Design the pedestal of a bench robot arm, 2,000 a year for dry rooms, which passes 56 N·m of drive torque and 50 N·m of static tilt into the bench. Measured from the drive's vertical axis at bench level, with x to the rear: M8 bench threads lie at y ±60, x −30 and either 90 or 105; the drive's 93 mm round flange sits at z 138 on eight M5 screws on an 82 mm circle, its 60 mm square motor hanging to z 33; a hollow post screws in at x 102 by M36 × 1.5, seated at z 151.5; a 62 × 63 mm battery box snaps into the front, centred at z 50; a 90 × 127 mm connector plate closes the rear from z 9 to 136, on six M3 screws at y ±40.5, z 18, 76 and 128. The motor's sockets stand out 7 mm from its rear side, within 10.5 mm of the centre line, and must pass the seat from above. A 3 mm plate, 187 × 111 mm, closes the bottom within the foot, on six M3 screws at y ±50.5, x −8, 55 and 117. Two 4 mm bench dowels stand at x −18, y ±62; two M4 earth screws go in under the deck at x 62, y ±8; four M4 holes in the deck, at x 103 and 116, y ±38, are the user's. The arm sweeps above z 157.5, its screw heads beyond radius 90 above z 155.8, and 131° either side of straight ahead its buffer, 25 mm long at radius 67 and reaching down to z 152, must meet a stop with 840 N.

The motor needs a tall hollow shell, and the drive a stiff, accurate seat near its top. At 2,000 a year that is a die casting in A380, with two slides for the front and rear openings.

- Walls are 5 mm, but 3.5 behind the slanted facets at the upper front corners, the deck 6 and the foot 9, with 0.8° of draft. Four ribs on each flank, 8 mm deep, stiffen the walls; their draft takes them from 3.5 mm thick at the foot to 7.4 under the deck.
- The drive rests on a 6 mm ledge, with bosses that give its M5 screws 9 mm of thread. A web on each side ties this seat to the flanks, so tilt goes into the walls.
- The post's boss has 12.5 mm of thread depth.
- A raised pad ends 38.5° either side of the rear. The buffer's half length covers another 10.7° at radius 67, so contact comes at 131°. The pad's top, at 156.7, overlaps the buffer by nearly 5 mm and clears the arm by 0.8.
- Six bolt holes serve both bench patterns. Machined seats carry 0.5 mm of stock.

The part in FreeCAD (millimetres):

```python
"""Base."""

import math
import FreeCAD as App
import Part
from FreeCAD import Vector

UP = Vector(0, 0, 1)


def top(z):
    return App.Placement(Vector(0, 0, z), App.Rotation())


def under(z):
    return App.Placement(Vector(0, 0, z), App.Rotation(Vector(1, 0, 0), 180))


def upright(origin, x_dir, z_dir):
    return App.Placement(origin, App.Rotation(x_dir, z_dir.cross(x_dir), z_dir, "ZXY"))


def polar(r, angle, x=0.0, y=0.0):
    return x + r * math.cos(math.radians(angle)), y + r * math.sin(math.radians(angle))


def circle_of(d, count, start=0.0):
    return [polar(d / 2, start + k * 360 / count) for k in range(count)]


def pairs(*spots):
    """Each spot, and its twin across the centre line."""
    return [(x, side * y) for x, y in spots for side in (1, -1)]


def slope(angle):
    return math.tan(math.radians(angle))


PITCH = {3: 0.5, 4: 0.7}
LEAD_IN = 0.5
STOCK, CORE_DRAFT, ROOT_FILLET = 0.5, 2, 1  # die castings: on machined faces; on bosses; in inside corners

SHOULDER_FLANGE = 93
ADAPTER_THICK = 11
BASE_FRONT, BASE_REAR, BASE_HALF, BASE_HEIGHT, BASE_DRAFT, BASE_EDGE = -65, 128, 53, 151, 0.8, 1.5
BASE_FLAT, BASE_ROUND_END = 38, -16  # half the flat front; where the rounded flanks end
FACET = ((-63, 20, BASE_HEIGHT), (-22, 51, BASE_HEIGHT), (-63.3, 36.5, 119))
BASE_WALL, BASE_DECK, BASE_RIB, BASE_RIB_DEPTH, BASE_RIBS = 5, 6, 3.5, 8, (-8, 55, 72, 89)
FOOT_HALF, FOOT_THICK, FOOT_CORNER = 72, 9, 32
FOOT_BOLT_Y, FOOT_BOLT_FRONT, FOOT_BOLT_REAR = 60, -30, (90, 105)
COLLAR_R, COLLAR_TOP = 50.5, 156
BASE_PAD_R, BASE_PAD_ANGLE, BASE_PAD_TOP, PAD_DRAFT = 76, 38.5, 156.7, 3  # the angle is to each side
POST_X, POST_SEAT, POST_THREAD, POST_BOSS = 102, 151.5, 36, 139
SHOULDER_INPUT = 149  # the reducer's input face
SEAT_FLOOR = SHOULDER_INPUT - ADAPTER_THICK
LEDGE = 6
LEDGE_BOSS = 3
SEAT_WALL = 3
SEAT_TIE = 23
MOTOR_WINDOW = 63
BOTTOM_RECESS = 5
SOCKET_NOTCH = (38, 11)  # reach and half width of the notch by which the motor's sockets pass the ledge
BOTTOM_FROM, BOTTOM_TO, BOTTOM_HALF = -62, 125, 55.5
BOTTOM_NOTCH, BOTTOM_NOTCH_CORNER = 16, 1.5  # plate and recess pass round the lands that carry the table bolts' heads
HATCH_Z = 53.5
BOX_WIDE = 62
BOX_HIGH = 63
BOX_Y = -3.5
OUTLET_Z = 42
PANEL_HALF = 45
PANEL_LOW = -33
PANEL_HIGH = 94
PANEL_LAP = 9
FRONT = upright(Vector(BASE_FRONT + HATCH_Z * slope(BASE_DRAFT), 0, HATCH_Z), Vector(0, -1, 0), Vector(-1, 0, slope(BASE_DRAFT)))
REAR = upright(Vector(BASE_REAR - OUTLET_Z * slope(BASE_DRAFT), 0, OUTLET_Z), Vector(0, 1, 0), Vector(1, 0, slope(BASE_DRAFT)))
FOOT_BOLTS = pairs(*[(x, FOOT_BOLT_Y) for x in (FOOT_BOLT_FRONT, *FOOT_BOLT_REAR)])
SHOULDER_BOLTS = circle_of(82, 8, 22.5)
BASE_EARTH = pairs((62, 8))
POST_D = 44.5


def panel(*points):
    return Part.Face(Part.makePolygon([*points, points[0]]))


def frustum(z0, low, z1, high):
    """A block between two upright rectangles (x0, x1, y0, y1), one at each height."""
    a, b = [[Vector(x0, y0, z), Vector(x1, y0, z), Vector(x1, y1, z), Vector(x0, y1, z)]
            for z, (x0, x1, y0, y1) in ((z0, low), (z1, high))]
    sides = [panel(a[k - 1], a[k], b[k], b[k - 1]) for k in range(4)]
    return Part.makeSolid(Part.makeShell([panel(*a), panel(*b)] + sides))


def boss(spots, r, tip, root, angle=CORE_DRAFT):
    """Drafted round bosses or cores, r at the tip and wider at the root."""
    wide = r + abs(root - tip) * slope(angle)
    r0, r1 = (wide, r) if root < tip else (r, wide)
    return [Part.makeCone(r0, r1, abs(root - tip), Vector(x, y, min(root, tip))) for x, y in spots]


# Outlines run counterclockwise, as arcs (x, y, radius, from angle, to angle) that straight lines join smoothly.

def oblong(x0, x1, y0, y1, corner, rear_corner=None):
    r, s = corner, rear_corner or corner
    return [(x1 - s, y0 + s, s, -90, 0), (x1 - s, y1 - s, s, 0, 90),
            (x0 + r, y1 - r, r, 90, 180), (x0 + r, y0 + r, r, 180, 270)]


def sector(radii, half_angle, corner=2):
    """Part of a ring, with radial ends and round corners."""
    inner, outer = radii[0] + corner, radii[1] - corner
    a = half_angle - math.degrees(math.asin(corner / inner))
    b = half_angle - math.degrees(math.asin(corner / outer))
    return [(0, 0, radii[1], -b, b),
            (*polar(outer, b), corner, b, half_angle + 90),
            (*polar(inner, a), corner, half_angle + 90, a + 180),
            (0, 0, radii[0], a, -a),
            (*polar(inner, -a), corner, 180 - a, 270 - half_angle),
            (*polar(outer, -b), corner, -half_angle - 90, -b)]


def bottom_outline(inset):
    half, notch, corner = BOTTOM_HALF - inset, BOTTOM_NOTCH / 2 + inset, BOTTOM_NOTCH_CORNER - inset
    front, rear = 22 - inset, 3 - inset
    drop = FOOT_BOLT_Y - half + corner
    reach = math.sqrt((notch + corner) ** 2 - drop ** 2)
    turn = math.degrees(math.atan2(drop, reach))
    side = [(BOTTOM_TO - inset - rear, half - rear, rear, 0, 90)]
    for first, last in (FOOT_BOLT_REAR, (FOOT_BOLT_FRONT, FOOT_BOLT_FRONT)):
        side += [(last + reach, half - corner, corner, 90, 180 - turn),
                 (last, FOOT_BOLT_Y, notch, -turn, -90),
                 (first, FOOT_BOLT_Y, notch, -90, turn - 180),
                 (first - reach, half - corner, corner, turn, 90)]
    side.append((BOTTOM_FROM + inset + front, half - front, front, 90, 180))
    return side + [(x, -y, r, -b, -a) for x, y, r, a, b in reversed(side)]


def arc_points(outline, z, inset=0.0):
    """Start, middle and end of each arc of an outline that is drawn in by inset."""
    points = []
    for x, y, r, a, b in outline:
        r += -inset if b > a else inset
        points.append([Vector(*polar(r, t, x, y), z) for t in (a, (a + b) / 2, b)])
    return points


def taper(outline, face, length, angle):
    """Extrudes an outline out of a face, narrowing by the draft angle."""
    root, tip = arc_points(outline, 0), arc_points(outline, length, length * slope(angle))
    faces = []
    for k, (x, y, r, a, b) in enumerate(outline):
        start = 0 if b > a else 2
        line = Part.LineSegment(root[k][start], tip[k][start]).toShape()
        faces.append(line.revolve(Vector(x, y, 0), UP, abs(b - a)))
        if root[k - 1][2].distanceToPoint(root[k][0]) > 1e-6:
            faces.append(panel(root[k - 1][2], root[k][0], tip[k][0], tip[k - 1][2]))
    for points in (root, tip):
        edges = []
        for k, arc in enumerate(points):
            if points[k - 1][2].distanceToPoint(arc[0]) > 1e-6:
                edges.append(Part.LineSegment(points[k - 1][2], arc[0]).toShape())
            edges.append(Part.Arc(*arc).toShape())
        faces.append(Part.Face(Part.Wire(edges)))
    return Part.makeSolid(Part.makeShell(faces)).transformed(face.toMatrix())


def level(part, z):
    """The edges that lie at height z."""
    return [e for e in part.Edges if abs(e.CenterOfMass.z - z) < 1e-3 and all(abs(v.Z - z) < 1e-3 for v in e.Vertexes)]


def sink(face, spots, d, depth, above=1.0):
    """Round holes, sunk into a face whose z points out of the metal."""
    return [Part.makeCylinder(d / 2, depth + above, Vector(x, y, -depth)).transformed(face.toMatrix()) for x, y in spots]


def tap(face, spots, d, depth):
    """Blind tapped holes, with the pilot drill's deeper end."""
    return sink(face, spots, d, depth) + sink(face, spots, d - PITCH[d], depth + 2 * PITCH[d], 0)


def bore(x, d, mouth, floor):
    """An upright round seat on the centre line, from its chamfered mouth to its floor."""
    return [Part.makeCylinder(d / 2, mouth - floor, Vector(x, 0, floor)),
            Part.makeCone(d / 2, d / 2 + LEAD_IN, LEAD_IN, Vector(x, 0, mouth - LEAD_IN))]


def base_body(inset, height):
    """The drafted body: a nose with rounded flanks and a flat front, and a straight rear."""
    half, front, rear = BASE_HALF - inset, BASE_FRONT + inset, BASE_REAR - inset
    run, drop = BASE_ROUND_END - front, half - (BASE_FLAT - 0.7 * inset)
    r = (run ** 2 + drop ** 2) / (2 * drop)
    lean = height * slope(BASE_DRAFT)
    nose = frustum(0, (front, BASE_ROUND_END, -80, 80), height, (front + lean, BASE_ROUND_END, -80, 80))
    for side in (1, -1):
        nose = nose.common(Part.makeCone(r, r - lean, height, Vector(BASE_ROUND_END, side * (half - r), 0)))
    tail = frustum(0, (BASE_ROUND_END, rear, -half, half), height, (BASE_ROUND_END, rear - lean, lean - half, half - lean))
    return nose.fuse(tail).removeSplitter()


def facets(part, inset):
    for side in (1, -1):
        a, b, c = [Vector(x, side * y, z) for x, y, z in FACET]
        normal = (b - a).cross(c - a)
        if normal.z < 0:
            normal = normal * -1
        waste = Part.makeBox(300, 300, 200, Vector(-150, -150, -inset))
        part = part.cut(waste.transformed(App.Placement(a, App.Rotation(UP, normal)).toMatrix()))
    return part


def base_skin():
    base = facets(base_body(0, BASE_HEIGHT), 0)
    foot = oblong(BASE_FRONT, BASE_REAR, -FOOT_HALF, FOOT_HALF, FOOT_CORNER, 2)
    base = base.fuse(taper(foot, top(0), FOOT_THICK, BASE_DRAFT)).removeSplitter()
    base = base.makeFillet(2, [e for e in level(base, FOOT_THICK) if abs(e.CenterOfMass.y) < BASE_HALF and e.Length > 25])
    # the flanks are smooth where their round ends
    base = base.makeFillet(BASE_EDGE, [e for e in base.Edges if max(v.Z for v in e.Vertexes) > FACET[2][2] + 2
                                       and abs(e.CenterOfMass.x - BASE_ROUND_END) > 0.1])
    collar = boss([(0, 0)], COLLAR_R, COLLAR_TOP, BASE_HEIGHT - 2)
    post = boss([(POST_X, 0)], POST_D / 2 - 0.5, POST_SEAT + STOCK, BASE_HEIGHT - 1)
    pad = taper(sector((COLLAR_R - 2, BASE_PAD_R), BASE_PAD_ANGLE), top(BASE_HEIGHT - 1), BASE_PAD_TOP - BASE_HEIGHT + 1, PAD_DRAFT)  # meets the arm's buffer 131 degrees from straight ahead
    for part in (*collar, *post, pad):
        base = base.fuse(part).removeSplitter()
    # round the roots of collar, pad and post
    return base.makeFillet(ROOT_FILLET, [e for e in level(base, BASE_HEIGHT) if 20 < e.CenterOfMass.x < POST_X + 5
                                         and abs(e.CenterOfMass.y) < BASE_HALF - 5 and e.Length < 150])


def base_room():
    ledge, half = SEAT_FLOOR - LEDGE, MOTOR_WINDOW / 2
    deck = BASE_HEIGHT - BASE_DECK
    room = base_body(BASE_WALL, deck)
    room = room.makeFillet(4, [e for e in room.Edges if e.BoundBox.ZLength > 100 and abs(e.CenterOfMass.x) > 50])
    room = facets(room, BASE_RIB)
    room = room.makeFillet(2 * ROOT_FILLET, [e for e in level(room, deck) if e.CenterOfMass.x > 0])
    room = room.fuse(taper(sector((COLLAR_R - 4, BASE_PAD_R - BASE_WALL), BASE_PAD_ANGLE - 5), top(deck), BASE_PAD_TOP - BASE_HEIGHT, PAD_DRAFT)).removeSplitter()  # cores the pad

    metal = boss(BASE_EARTH, 4, deck, BASE_PAD_TOP, PAD_DRAFT)
    for x, y in pairs(*[(x, BASE_HALF - BASE_WALL) for x in BASE_RIBS]):
        rib = oblong(x - BASE_RIB / 2, x + BASE_RIB / 2, y - BASE_RIB_DEPTH, y + BASE_RIB_DEPTH, 1.5)
        metal.append(taper(rib, top(BOTTOM_RECESS), BASE_HEIGHT, -BASE_DRAFT))
    metal += boss([(0, 0)], SHOULDER_FLANGE / 2 + SEAT_WALL, ledge, BASE_HEIGHT)
    wide = (BASE_HEIGHT - ledge) * slope(CORE_DRAFT)
    metal.append(frustum(ledge, (-SEAT_TIE, SEAT_TIE, -BASE_HALF, BASE_HALF),
                         BASE_HEIGHT, (-SEAT_TIE - wide, SEAT_TIE + wide, -BASE_HALF - wide, BASE_HALF + wide)))  # ties the seat to the flanks
    metal += boss(SHOULDER_BOLTS, 5, ledge - LEDGE_BOSS, ledge + 1)
    metal += boss([(POST_X, 0)], POST_THREAD / 2 + BASE_WALL, POST_BOSS, BASE_HEIGHT)
    for part in metal:
        room = room.cut(part)

    window = taper(oblong(-half, half, -half, half, 8), top(ledge - 1), LEDGE + 3, CORE_DRAFT)
    notch = taper(oblong(0, SOCKET_NOTCH[0] + 0.5, -SOCKET_NOTCH[1], SOCKET_NOTCH[1], 1.5), top(ledge - LEDGE_BOSS - 1), LEDGE + LEDGE_BOSS + 3, 1)
    recess = taper(bottom_outline(-0.7), top(-1), BOTTOM_RECESS + 1, CORE_DRAFT)
    for part in (window, notch, recess):
        room = room.fuse(part)
    return room.removeSplitter()


def base_windows():
    """What the two slides form: the openings for the battery box and for the sockets.."""
    depth = BASE_WALL + 2
    front = oblong(-BOX_WIDE / 2 - 0.1, BOX_WIDE / 2 + 0.1, BOX_Y - BOX_HIGH / 2 - 0.1, BOX_Y + BOX_HIGH / 2 + 0.1, 2)
    rear = oblong(PANEL_LAP - PANEL_HALF, PANEL_HALF - PANEL_LAP, PANEL_LOW + PANEL_LAP, PANEL_HIGH - PANEL_LAP, 6)
    return [taper(mouth, face * top(-depth), 70, -3) for mouth, face in ((front, FRONT), (rear, REAR))]


base = base_skin()
for part in (base_room(), *base_windows()):
    base = base.cut(part)
base = base.removeSplitter()

base = base.cut(Part.makeCylinder((POST_D + 1) / 2, 1, Vector(POST_X, 0, POST_SEAT)))
# shoulder drive seat and post thread
for part in bore(0, SHOULDER_FLANGE, COLLAR_TOP, SEAT_FLOOR) + bore(POST_X, POST_THREAD, POST_SEAT, POST_BOSS - 1):
    base = base.cut(part)

holes = sink(under(0), FOOT_BOLTS, 9, FOOT_THICK + 0.3)  # table bolts M8 on 120 x 120 and 135
holes += sink(top(FOOT_THICK), FOOT_BOLTS, 14, 0.5, 3)  # bolt head faces
holes += sink(under(0), pairs((-18, 62)), 4, FOOT_THICK + 0.3)  # table dowels
holes += tap(under(BOTTOM_RECESS), pairs(*[(x, 50.5) for x in (*BASE_RIBS[:2], 117)]), 3, 6)  # bottom plate screws
holes += sink(top(SEAT_FLOOR), SHOULDER_BOLTS, 5, LEDGE + LEDGE_BOSS + 0.3)  # shoulder reducer bolts
holes += sink(top(BASE_HEIGHT), pairs((103, 38), (116, 38)), 4, BASE_DECK + 0.3)  # user's holes
holes += sink(REAR, [(x, y) for x in (-40.5, 40.5) for y in (-24, 34, 86)], 3, BASE_WALL + 0.3)  # connector plate screws
holes += tap(under(BASE_HEIGHT - BASE_DECK), BASE_EARTH, 4, 6.5)  # earth screws
for hole in holes:
    base = base.cut(hole)

result = base.removeSplitter()
Part.show(result)
```
